A panel filter, 595 mm wide, 220 mm high and 15 mm thick, stands against the back of an air shower's return grille. Three like pieces hold it there: one under the middle of its lower edge, and one beside each end, centred 65 mm above that edge.

- Filter frame: 12 mm wide all round; the pleats inside it must stay uncovered.
- Monthly change without tools: the filter is lifted, then taken off backward. A stiffener leaves 140 mm of lift.
- The grille is 1.2 mm stainless sheet, and its front stays free of fasteners.
- Room on the grille's back: 32 mm beside the filter and 28 mm below it.
- Load: 3 N of filter weight, and air drawing the filter off the grille with 40 Pa × 0.13 m² = 5 N.
- Humid room air, -5 to 45 °C.
- 1,800 pieces a year.

Each piece must stop the filter from moving outward and backward, yet let it rise. A Z-shaped strip does both, and one shape serves all three places.

The lip stands 15.5 mm off the grille, which gives the 15 mm filter 0.5 mm of play. It is 12 mm long, as wide as the filter's frame, so it covers no pleats. With 1.5 mm of play at each end of the filter, the side lips still lap the frame by 10.5 mm.

A length of 120 mm puts the tops of the side pieces 125 mm above the filter's lower edge. The filter clears them within its 140 mm of lift; pieces reaching above 140 mm would trap it.

The 16 mm foot points away from the filter, where a spot welder can reach it, and no screw shows in front.

With 8 N in all to hold, 1 mm stainless steel 304 is ample. It is laser-cut and folded twice, and welds readily to the grille.

The part in OpenSCAD (millimetres):

```openscad
// Prefilter rail. A Z strip: its foot is spot welded to the grille, its lip laps the prefilter's frame.

$fn = 96;

SHEET = 1;
PREFILTER = [595, 220, 15];
PREFILTER_RAIL = [120, 16, 12];
PREFILTER_LIP_PLAY = 0.5;

length = PREFILTER_RAIL[0];
foot = PREFILTER_RAIL[1];
lip = PREFILTER_RAIL[2];
depth = PREFILTER[2] + PREFILTER_LIP_PLAY;

function arc(centre, r, from, to, steps = $fn / 4) =
    [for (i = [0 : steps])
        let (a = from + (to - from) * i / steps)
        centre + r * [cos(a), sin(a)]];

// The section of the folded sheet. r: inside radius of both bends.
module folded(t, r) {
    upper = [-r, depth - r];
    lower = [r + t, r + t];
    polygon(concat(
        [[-lip, depth]],
        arc(upper, r, 90, 0),
        arc(lower, r + t, 180, 270),
        [[foot, 0], [foot, t]],
        arc(lower, r, 270, 180),
        arc(upper, r + t, 0, 90),
        [[-lip, depth + t]]
    ));
}

rotate([90, 0, 0])
    linear_extrude(length, center = true)
        folded(SHEET, SHEET);
```
